Behind a motor's rear bearing this section of the body encloses the brake and carries the encoder. Its front joint is z = 0. There the rear housing offers a register 77 mm across and 3.9 deep with a 1 mm O-ring at its mouth, M4 threads at (39, −23) and its quarter turns, and a 2.5 mm dowel at (41.2, 11) standing 4 mm out. The encoder seats at z = 30 with a spigot of 76.92 mm, 3.5 long, and its own O-ring. It brings M4 screws at (38.5, 23) and its quarter turns that reach 7.5 mm in, and needs a dowel at (41.2, −11). Brake and leads fill a 73.5 mm circle up to z = 27. Keys for M6 screws pass at (±35.4, ±35.4), and the body may be 90 mm square. It runs at up to 115 °C, spray-tight; 20,000 are built a year.

Two round joints must be true to each other, and the space between them is plain, so this is an A380 die casting with both ends turned.

The outline is a cross, 89 mm over the flats with arms 59 mm wide, which leaves the corners free for the keys. The room is 74 mm across at the front and widens by 2° to the rear, so one core draws out of it.

The front spigot is 76.92 mm and 3.5 mm long. The rear has a register of 77 mm with a seat 0.8 mm deep, which squeezes the 1 mm O-ring by a fifth.

The M4 × 30 screws to the rear housing have their heads sunk 8 mm below the rear face, under the encoder, and engage over 8 mm. The encoder's threads stand in the same arms, 10 mm deep. Pockets cored into the arms from the front keep the metal even. One dowel hole at the front has 0.03 mm of slip; the one at the rear is a press fit.

CAD program (FreeCAD, mm):

```python
"""Brake housing."""

import math

import FreeCAD as App
import Part
from FreeCAD import Vector

FRAME = 90
BRAKE_HOUSING_L = 30
STOCK = 0.5  # on faces that are machined
DRAFT = 1.25
PIN_DRAFT = 2
CORNER_R = 3.5
ROOM_D = 74.6  # nominal; the room is cored 0.6 smaller at the front, and widens to the rear
REGISTER_D, REGISTER_L = 77, 3.9  # one diameter for both joints
SPIGOT_D = 76.96  # a shorter spigot, not on this part; the cast blank takes its diameter
LONG_SPIGOT_D, LONG_SPIGOT_L = 76.92, 3.5
JOINT_GROOVE_DEPTH = 0.8
REBATE_D = 79.8  # turned O-ring seat, in the rear face
BOLT_X, BOLT_Y = 39, 23  # one place in each corner of the cross
CORNER_POCKET_X, CORNER_POCKET_Y, CORNER_POCKET_IN, CORNER_POCKET_R = 42.2, 26.2, 41.2, 1.8  # the corners are cored out
RELIEF_PIN_D, RELIEF_PIN_X, RELIEF_PIN_Y = 3.4, 40.2, 16.8  # beside a tapped corner
PIN_X, PIN_Y = 41.2, 11  # a pin clocks each joint
DOWEL_D = 2.5
DOWEL_SLIP = 0.03
PIN_HOLE_L = 6
SEAT_T = 4  # under a sunk screw head
TAP_DRILL = {2.5: 2.05, 3: 2.5, 4: 3.3, 5: 4.2}
CLEAR = {2.5: 2.7, 3: 3.4, 4: 4.5, 5: 5.5}
DRILL_POINT = 118
REAR_NOTCH_R = 5
HOUSING_SCREW = 4
HOUSING_THREAD_L = 10
HOUSING_DRILL_L = 12
BRAKE_HALF, BRAKE_ARM = 44.5, 29.5
HOUSING_HEAD_DEPTH, HOUSING_HEAD_D = 8, 7.5
ENCODER_SCREW = 4
ENCODER_SCREW_X = 38.5


def tan(degrees):
    return math.tan(math.radians(degrees))


def polar(radius, angle):
    return radius * math.cos(math.radians(angle)), radius * math.sin(math.radians(angle))


def swung(points, angle):
    """Corners turned about the axis; a third number, the corner's radius, is kept."""
    c, s = polar(1, angle)
    return [(x * c - y * s, x * s + y * c, *rest) for x, y, *rest in points]


def around(points, count):
    return [corner for k in range(count) for corner in swung(points, 360 * k / count)]


def figure(points, z=0, inset=0):
    """A closed wire through (x, y) corners; a third number rounds that corner.

    An inset moves the sides of a counterclockwise, rounded figure inward.
    """
    bends = []
    for k, (x, y, *radius) in enumerate(points):
        corner = Vector(x, y, z)
        if not radius:
            bends.append([corner])
            continue
        before = Vector(*points[k - 1][:2], z)
        after = Vector(*points[(k + 1) % len(points)][:2], z)
        n1 = Vector(0, 0, 1).cross(corner - before).normalize()
        n2 = Vector(0, 0, 1).cross(after - corner).normalize()
        turn = math.copysign(1, n1.cross(n2).z)  # +1 to the left, -1 to the right
        center = corner + (n1 + n2) * (turn * radius[0] / (1 + n1.dot(n2)))
        reach = turn * (radius[0] - turn * inset)
        middle = (n1 + n2).normalize()
        bends.append([center - n1 * reach, center - middle * reach, center - n2 * reach])
    edges = []
    for k, bend in enumerate(bends):
        if len(bend) == 3:
            edges.append(Part.Arc(*bend).toShape())
        edges.append(Part.LineSegment(bend[-1], bends[(k + 1) % len(bends)][0]).toShape())
    return Part.Wire(edges)


def turned(points):
    """A round piece, from half its section through (radius, z) corners."""
    section = Part.Face(figure(points)).rotated(Vector(0, 0, 0), Vector(1, 0, 0), 90)
    return section.revolve(Vector(0, 0, 0), Vector(0, 0, 1), 360)


def cross(half, arm, notch):
    """The body's outline: a square whose corners are notched for the mounting screws."""
    return around([(half, arm, CORNER_R), (arm, arm, notch), (arm, half, CORNER_R)], 4)


def bores(places, diameter, mouth, depth):
    """Straight holes down from z = mouth, as solids to take away."""
    return [Part.makeCylinder(diameter / 2, depth, Vector(x, y, mouth - depth)) for x, y in places]


def core_pins(places, diameter, mouth, depth):
    """Drafted pins down from z = mouth, as solids to take away."""
    r = diameter / 2
    return [Part.makeCone(r, r - depth * tan(PIN_DRAFT), depth, Vector(x, y, mouth), Vector(0, 0, -1)) for x, y in places]


def tapped(places, size, mouth, way, thread, drilled):
    """Blind tapped holes, as solids to take away: from the face at z = mouth, along way (+1 or -1)."""
    core = TAP_DRILL[size] / 2
    steps = [(0, 0), (size / 2, 0), (size / 2, thread), (core, thread), (core, drilled), (0, drilled + core / tan(DRILL_POINT / 2))]
    hole = turned([(r, mouth + way * depth) for r, depth in steps])
    return [hole.translated(Vector(x, y, 0)) for x, y in places]


def drilled(places, diameter, mouth, way, depth):
    """Blind holes with the drill's point, as solids to take away."""
    r = diameter / 2
    hole = turned([(0, mouth), (r, mouth), (r, mouth + way * depth), (0, mouth + way * (depth + r / tan(DRILL_POINT / 2)))])
    return [hole.translated(Vector(x, y, 0)) for x, y in places]


def tapered(points, bottom, top, angle):
    """A rounded figure raised from bottom to top, drafted so that it narrows on its way."""
    return Part.makeLoft([figure(points, bottom), figure(points, top, (top - bottom) * tan(angle))], True, True)


ENCODER_PLACES = around([(ENCODER_SCREW_X, BOLT_Y)], 4)
SCREW_PLACES = around([(BOLT_X, -BOLT_Y)], 4)  # the screws to the rear housing
TIE_PINS = around([(RELIEF_PIN_X, RELIEF_PIN_Y)], 4)
TIE_SIDE, SCREW_SIDE = 1, -1
FRONT_PIN, REAR_PIN = (PIN_X, -PIN_Y), (PIN_X, PIN_Y)  # FRONT_PIN takes the encoder's dowel, in the rear face; REAR_PIN the rear housing's, in the front face


def corner_pockets(side, mouth, floor):
    """Four three-cornered cores in the arms of the cross, on the side of the encoder's screws (+1) or of the screws to the rear housing (-1)."""
    c, s = polar(1, 30)
    pocket = [(CORNER_POCKET_X, (CORNER_POCKET_IN - CORNER_POCKET_X * c) / s), (CORNER_POCKET_X, CORNER_POCKET_Y), ((CORNER_POCKET_IN - CORNER_POCKET_Y * s) / c, CORNER_POCKET_Y)]
    pocket = [(x, side * y, CORNER_POCKET_R) for x, y in pocket[::side]]
    core = tapered(pocket, mouth, floor, 1.8)
    core = core.makeFillet(0.6, [e for e in core.Edges if e.CenterOfMass.z > floor - 1e-3])
    return [core.rotated(Vector(0, 0, 0), Vector(0, 0, 1), 90 * quarter) for quarter in range(4)]


def spigot_edge(face, way, length, diameter):
    """A turned spigot on the face at z = face, from its root to its tip."""
    r, tip = diameter / 2, face + way * length
    return [(r, face, 0.2), (r, tip - way * 0.4), (r - 0.4, tip), (ROOM_D / 2 - 0.6, tip)]


def spigot_blank(face, way, inside, length):
    """The same spigot as cast."""
    r, tip = SPIGOT_D / 2 + STOCK, face + way * (length + STOCK)
    return turned([(inside / 2, face), (r + length / 18, face), (r, tip), (inside / 2, tip)])


def spigot_stock(face, way, length, diameter):
    """What the lathe takes off a face that has a spigot."""
    far = face + way * (length + 1)
    return turned([(FRAME, face), *spigot_edge(face, way, length, diameter), (ROOM_D / 2 - 0.6, far), (FRAME, far)])


def register_edge(face):
    """The seat for a spigot and its O-ring in a rear face, from the mouth inward."""
    r, floor = REGISTER_D / 2, face - JOINT_GROOVE_DEPTH
    return [(REBATE_D / 2, face), (REBATE_D / 2, floor, 0.2), (r + 0.2, floor), (r, floor - 0.2), (r, face - REGISTER_L, 0.2), (ROOM_D / 2 - 0.6, face - REGISTER_L)]


def register_stock(face):
    return turned([(FRAME, face), *register_edge(face), (ROOM_D / 2 - 0.6, face + 1), (FRAME, face + 1)])


def brake_housing_pockets():
    return corner_pockets(SCREW_SIDE, -STOCK, BRAKE_HOUSING_L - HOUSING_HEAD_DEPTH - SEAT_T) + corner_pockets(TIE_SIDE, -STOCK, BRAKE_HOUSING_L - HOUSING_DRILL_L - 3)


def brake_housing_casting():
    mouth, end, room = -LONG_SPIGOT_L - STOCK, BRAKE_HOUSING_L + STOCK, ROOM_D / 2
    casting = tapered(cross(BRAKE_HALF, BRAKE_ARM, REAR_NOTCH_R), -STOCK, end, DRAFT)
    casting = casting.fuse(spigot_blank(0, -1, ROOM_D - 2, LONG_SPIGOT_L)).removeSplitter()
    casting = casting.cut(Part.makeCone(room - 0.3, room - 0.3 + (end - mouth) * tan(2), end - mouth, Vector(0, 0, mouth)))
    casting = casting.cut(core_pins(SCREW_PLACES, HOUSING_HEAD_D - 0.4, end, HOUSING_HEAD_DEPTH))
    casting = casting.cut(core_pins(ENCODER_PLACES, TAP_DRILL[ENCODER_SCREW] - 0.2, end, HOUSING_THREAD_L - STOCK - 0.3))
    casting = casting.cut(core_pins(TIE_PINS, RELIEF_PIN_D, end, 3 * RELIEF_PIN_D))
    return casting.cut(brake_housing_pockets())


housing = brake_housing_casting()
housing = housing.cut(spigot_stock(0, -1, LONG_SPIGOT_L, LONG_SPIGOT_D))
housing = housing.cut(register_stock(BRAKE_HOUSING_L))
housing = housing.cut(bores(SCREW_PLACES, CLEAR[HOUSING_SCREW], BRAKE_HOUSING_L, BRAKE_HOUSING_L))
housing = housing.cut(bores(SCREW_PLACES, HOUSING_HEAD_D, BRAKE_HOUSING_L, HOUSING_HEAD_DEPTH))
housing = housing.cut(tapped(ENCODER_PLACES, ENCODER_SCREW, BRAKE_HOUSING_L, -1, HOUSING_THREAD_L, HOUSING_DRILL_L))
housing = housing.cut(drilled([REAR_PIN], DOWEL_D + DOWEL_SLIP, 0, 1, PIN_HOLE_L) + drilled([FRONT_PIN], DOWEL_D, BRAKE_HOUSING_L, -1, PIN_HOLE_L))

result = housing
Part.show(result)
```
